The front end of each rubber track on our toy rover runs round a free wheel: two per toy, 100,000 a year. It turns at 83 rpm at the motors' rated load, and at up to about 150 rpm with the tracks off the floor, on a fixed 4 mm steel axle, on carpet, with fluff about. A child leaning on a front corner can put 100 N on it.

Measure from the track's middle plane, outward positive. The track is 26 mm wide and its inner face must run at a radius of 15 mm. Lugs on its centre line, 3 mm wide and 2.5 mm high, point inward and must keep it from wandering. The hull's wall is at -15.4 mm. A spring clip 11.3 mm across retains the wheel; its inner rim is at 4.7 mm and it is 1.3 mm high. A cap 18 mm across then covers the clip, between 9.8 and 13.4 mm, and should sit inside the wheel.

A solid wheel 30 mm across and 26 mm wide would sink and warp in the mould, so this one is a thin drum with four 2 mm flanges that carry the track. PA6 runs directly on the steel axle. A split mould forms the flanges, and a slide at each end forms the hollows.

The middle two flanges stand 4 mm apart. The 3 mm lugs run between them with 0.5 mm a side, and the 22 mm drum leaves them 4 mm of depth.

The bore is 4.15 mm and 15.4 mm long, so 100 N gives only 100 / (4 x 15.4) = 1.6 MPa, and the wheel can't rock much. The hub reaches in to -15 mm and keeps the track off the hull. On the outside a recess 18.6 mm across goes down to 4.4 mm: the clip has 0.3 mm of play there, and the cap's rim sits in its mouth. The cap's middle reaches 0.4 mm past the wheel's face, which is at 13 mm, and 0.8 mm past it when the wheel slides in 0.4 mm against the hull. The axle doesn't turn, but it runs loose through the hull to the other front wheel, and can carry the cap out by that wheel's play, 0.3 + 0.4 = 0.7 mm. The cap is then at 14.1 mm, 1.5 mm past the face, and a lip of 1 mm would leave it 0.5 mm out. So a lip 1.8 mm high and 1.5 mm wide runs round the recess's mouth: it reaches 14.8 mm, or 14.4 mm with the wheel against the hull, and covers the cap by 0.3 mm at worst. A flat on the innermost flange keeps the gate's stub off the rubber.

The part in FreeCAD (millimetres):

```python
"""Idler wheel."""

import math
import FreeCAD as App
import Part
from FreeCAD import Vector

TRIM_WALL = 1.5
DRAFT = 1
END_D = 30
TRACK_W = 26
GROOVE_W, WHEEL_IN, WHEEL_FLANGE, DRUM_D = 4, 11, 2, 22  # a wheel's z = 0 is the middle of the track
RECESS_D, RECESS_Z = 18.6, 4.4
LIP_H, LIP_W = 1.8, 1.5  # round the recess's mouth; it covers the cap, even when wheel and axle slide apart
HUB_D, HUB_IN = 7.6, 15
GATE_FLAT = 0.7  # on the innermost flange; it keeps the gate's stub off the track
FREE_BORE = 4.15


def tan(degrees):
    return math.tan(math.radians(degrees))


def turned(*corners):
    """A profile of corners (radius, z) or (radius, z, corner radius), revolved about z."""
    # drawn on the -x side, so that the seam lies away from the gate's flat
    points = [Vector(-c[0], 0, c[1]) for c in corners]
    bends = []
    for i, (p, corner) in enumerate(zip(points, corners)):
        if len(corner) < 3:
            bends.append((p,))
            continue
        radius = corner[2]
        u = (points[i - 1] - p).normalize()
        v = (points[(i + 1) % len(points)] - p).normalize()
        half = u.getAngle(v) / 2
        setback = radius / math.tan(half)
        middle = p + (u + v).normalize() * (radius / math.sin(half) - radius)
        bends.append((p + u * setback, middle, p + v * setback))
    edges = []
    for i, bend in enumerate(bends):
        edges.append(Part.LineSegment(bends[i - 1][-1], bend[0]).toShape())
        if len(bend) == 3:
            edges.append(Part.Arc(*bend).toShape())
    return Part.Face(Part.Wire(edges)).revolve(Vector(0, 0, 0), Vector(0, 0, 1), 360)


def wheel(d, *bore):
    """Four flanges on a drum carry the track; its lugs run between the middle two. The face is at +z; the bore's corners run from there inward."""
    rim, drum, face, web, mouth = d / 2, DRUM_D / 2, TRACK_W / 2, RECESS_Z - TRIM_WALL, RECESS_D / 2 + 0.18
    flanges = []
    for z0 in (-WHEEL_IN, -GROOVE_W / 2 - WHEEL_FLANGE, GROOVE_W / 2):
        flanges += [(drum, z0 - 0.05), (rim, z0 + 0.15), (rim, z0 + WHEEL_FLANGE - 0.15), (drum, z0 + WHEEL_FLANGE + 0.05)]
    body = turned(*bore, (HUB_D / 2 - 0.25, -HUB_IN), (HUB_D / 2 - 0.05, web, 0.5), (RECESS_D / 2 - 0.1, web, 0.5), (RECESS_D / 2 + 0.15, -WHEEL_IN - 0.05), *flanges,
                  (drum, face - WHEEL_FLANGE - 0.2), (rim, face - WHEEL_FLANGE), (rim - 0.05, face, 0.8),
                  (mouth + LIP_W, face), (mouth + LIP_W - 0.05, face + LIP_H, 0.5), (mouth, face + LIP_H, 0.5), (RECESS_D / 2, RECESS_Z, 0.5))
    flat = rim - GATE_FLAT
    corners = [(flat, 0), (flat - rim * tan(DRAFT), -rim), (d, 0), (flat - rim * tan(DRAFT), rim), (flat, 0)]
    gate = Part.Face(Part.makePolygon([Vector(x, y, -HUB_IN) for x, y in corners]))
    return body.cut(gate.extrude(Vector(0, 0, WHEEL_FLANGE - WHEEL_IN + 1 + HUB_IN)))


d = END_D

r = FREE_BORE / 2

result = wheel(d, (r, RECESS_Z), (r, -WHEEL_IN), (r + 0.45, -WHEEL_IN - 0.8), (r + 0.5, -HUB_IN))
Part.show(result)
```
